A slab loader's column stands on a welded floor frame. Under the column's front edge the frame needs a member from side to side, and this is it.

- The side members are tubes 203.2 mm high, with outer corners rounded to 19 mm; their inner faces are parallel and 558.8 mm apart.
- A steel seat bar, 736.6 mm long, 101.6 mm wide and 25.4 mm thick, is welded on top. It is centred, and laps 88.9 mm onto each side member, so all tops must be level.
- The column presses the bar down with 75 kN, spread over its length, when the loaded carriage is furthest out.
- Ends are closed by welding; the surroundings are wet and dusty.
- Needed: 30 a year.

75 kN over the 736.6 mm bar is 102 N/mm. Across the 558.8 mm between the side members that bends this piece with 102 x 558.8² / 8 = 4.0 kN m.

A hollow section of 101.6 x 203.2 mm with 9.53 mm walls takes it at about 16 MPa, so the column's front edge hardly sinks. Its height matches the side members, which lets the seat bar lie flat on all three. Its width matches the bar, so the two upright walls stand right under the bar's edges.

The ends are sawn square, and their upright walls butt against the flat inner faces. Mitres would have nothing to meet here. The top and bottom walls face the side members' rounded corners, across a groove that opens from 2.6 mm at the inside to 19 mm at the surface. It is filled with weld, and ground flush on top before the seat bar goes on. A 6 mm hole at mid-height of one side vents the tube during welding, where bending leaves the wall unstressed. Left open, it would let in water that can't drain from mid-height, so a ribbed plastic plug for a 6 mm hole is pushed in after painting. The snap-in kind is made for thin sheet and wouldn't hold in a 9.53 mm wall. The model shows the tube alone, without this plug and the weld that fills the grooves. Material is S235, which welds without preheating.

The model, in build123d:

```python
"""Base cross."""

from collections import namedtuple
from build123d import *

DOWN = (0, 0, -1)
BACK = (0, 1, 0)
SIDES = (1, -1)
HANGING = (Align.CENTER, Align.CENTER, Align.MAX)
Holes = namedtuple("Holes", "kind d points depth along thread pitch sink", defaults=(DOWN, None, None, None))
G14 = 13.16
G38 = 16.66
GLAND_THREAD = 25
TAP_DRILLS = {3: 2.5, 4: 3.3, 5: 4.2, 6: 5, 8: 6.8, 10: 8.5, 14: 12, 16: 14, 20: 17.5, G14: 11.8, G38: 15.5, GLAND_THREAD: 23.5}
T10 = 9.53
VENT = 6  # lets the air out of a closed tube while it is welded; a ribbed plastic plug shuts it after painting
BASE_W = 762
BASE_TUBE_W, BASE_H, BASE_WALL = 101.6, 203.2, T10
BASE_CROSS_L = BASE_W - 2 * BASE_TUBE_W
BASE_VENT = [Holes("drill", VENT, [(0, -BASE_TUBE_W / 2, 0)], BASE_WALL, BACK)]


def drill(*sets):
    """Cuts sets of Holes into the part that is being built."""
    for h in sets:
        with Locations(*[Plane(p, z_dir=-Vector(h.along)) for p in h.points]):
            if h.thread:
                Cylinder(TAP_DRILLS[h.d] / 2, h.depth, align=HANGING, mode=Mode.SUBTRACT)
            Cylinder(h.d / 2, h.thread or h.depth, align=HANGING, mode=Mode.SUBTRACT)
            if h.sink:
                Cone(h.d / 2, h.sink / 2, (h.sink - h.d) / 2, align=HANGING, mode=Mode.SUBTRACT)


def hollow_section(plane, w, h, wall):
    """Cold-formed tube: the outer corners have a radius of two walls."""
    with BuildSketch(plane) as sketch:
        RectangleRounded(w, h, 2 * wall)
        RectangleRounded(w - 2 * wall, h - 2 * wall, wall, mode=Mode.SUBTRACT)
    return sketch.sketch


w = BASE_TUBE_W
h = BASE_H
wall = BASE_WALL
length = BASE_CROSS_L
holes = BASE_VENT
mitred = False

with BuildPart() as tube:
    extrude(hollow_section(Plane.YZ, w, h, wall), amount=length / 2 + w * mitred, both=True)
    for way in SIDES if mitred else ():
        split(bisect_by=Plane((way * length / 2, 0, 0), z_dir=(-way, 1, 0)))
    drill(*holes)

result = tube.part
```
